In a 220 V servo motor, something must keep the enamelled wire of each coil off the sharp steel of the stator's slots, up to the 130 °C of insulation class B. A slot runs from radius 33 to 45 about the motor's axis, 9.4 mm wide inside and 15.8 mm outside with 0.5 mm corners, opens inward through a 2.6 mm mouth, and is 90 mm long, with a 2.5 mm plastic end piece of the same slot shape at each end. The part goes in endways before winding, must leave the mouth free and take little room from the copper; with twelve slots to a motor, 120,000 are used a year.

Polyester film insulates well even when thin, and it suits class B. At 0.25 mm it takes little of the slot from the copper. It is cut flat on a steel-rule die and creased hot to the slot's section, so it springs out against the walls and stays put until it is varnished.

The film covers both flanks and the bottom, then folds in under the tooth tips to the edges of the mouth. That makes a strip about 45.7 mm wide before folding, measured along the middle of the film. The folded edges also give a slot closure something to rest on. The gap between them equals the 2.6 mm mouth, so the winding needle passes freely.

The length is 95 mm: 90 mm of steel plus 2.5 mm at each end. The film thus reaches through both end pieces, and no wire can touch the edge of the last sheet.

The part in CadQuery (millimetres):

```python
"""Slot liner."""

import math
import cadquery as cq

SHEET = 0.5
SHEETS = 180
STACK_L = SHEET * SHEETS
SLOTS = 12
TOOTH_W, SLOT_FROM, SLOT_TO, SLOT_MOUTH, SLOT_R = 8, 33, 45, 2.6, 0.5
FILM_T = 0.25  # class B polyester film
INSULATOR_T = 2.5
LINER_L = STACK_L + 2 * INSULATOR_T


def slot_half_width(r, inset=0):
    """Half width of a slot at r along its middle line, inset from the teeth's flanks."""
    half = math.pi / SLOTS
    return r * math.tan(half) - (TOOTH_W / 2 + inset) / math.cos(half)


def slot_corners(inset=0):
    a, b = SLOT_FROM + inset, SLOT_TO - inset
    return [
        (a, -slot_half_width(a, inset)),
        (b, -slot_half_width(b, inset)),
        (b, slot_half_width(b, inset)),
        (a, slot_half_width(a, inset)),
    ]


def slot_prism(inset=0):
    return (
        cq.Workplane("XY")
        .polyline(slot_corners(inset))
        .close()
        .extrude(LINER_L)
        .edges("|Z")
        .fillet(SLOT_R - inset)
    )


mouth = cq.Workplane("XY").center(SLOT_FROM, 0).rect(SLOT_MOUTH, SLOT_MOUTH).extrude(LINER_L)

liner = slot_prism().cut(slot_prism(FILM_T)).cut(mouth)

result = liner
```
